Each end of a transformer's aluminium primary winding needs a rigid conductor for 152 A that leads it out to the front, past the heating winding around it; 1800 are needed a year, for use in oil of up to 95 °C. The winding's end is 8 mm wide, stands 19 mm out from the coil's end face, and offers its front side 76 mm in front of the coil's axis. On the way, an insulating ring covers the first 8 mm beyond the coil's end and an earthed beam lies 25 mm beyond it; the far end must offer a seat for a 20 mm wide connecting bar centred 172 mm in front of the axis or a 14 mm round terminal centred at 174 mm, and the tank's earthed wall follows at 190 mm, with 5 mm of oil wanted to anything earthed.

The way out is a slot between the insulating ring and the beam. With 5 mm of oil kept to the beam, a conductor may lie from 8 to 20 mm beyond the coil's end.

I use a straight bar 10 mm high, set flush with the tip of the winding's end. It lies from 9 to 19 mm, which clears the ring by 1 mm and the beam by 6 mm.

Its width of 8 mm matches the winding's end, so the two butt together for welding. The section carries 152 / (8 x 10) = 1.9 A/mm².

The bar is 106 mm long and ends 182 mm in front of the axis. That reaches right across the 20 mm bar or the 14 mm terminal and leaves 8 mm to the tank's wall.

It is aluminium 1350, which conducts well and welds directly to the aluminium winding; copper would need a bimetal joint here. The bar is sawn from flat stock and tumbled to remove burrs.

The model, in build123d:

```python
"""Primary tail. Leads one end of a primary out over the end rings.

The front is toward -y, and y = 0 is level with the coil's axis; x = 0 is the bar's middle.
z = 0 is the bar's underside: 9 mm above the coil's upper end face, or 19 mm below its lower one.
"""

from build123d import *

LEAD_T = 8
PRIMARY_END_Y = 65
PRIMARY_END_W = 11
PRIMARY_TAIL_W, PRIMARY_TAIL_Y = 10, 182


def block(x0, x1, y0, y1, z0, z1, mode=Mode.ADD):
    with Locations(((x0 + x1) / 2, (y0 + y1) / 2, (z0 + z1) / 2)):
        Box(abs(x1 - x0), abs(y1 - y0), abs(z1 - z0), mode=mode)


with BuildPart() as part:
    block(-LEAD_T / 2, LEAD_T / 2, -PRIMARY_END_Y - PRIMARY_END_W, -PRIMARY_TAIL_Y, 0, PRIMARY_TAIL_W)

result = part.part
```
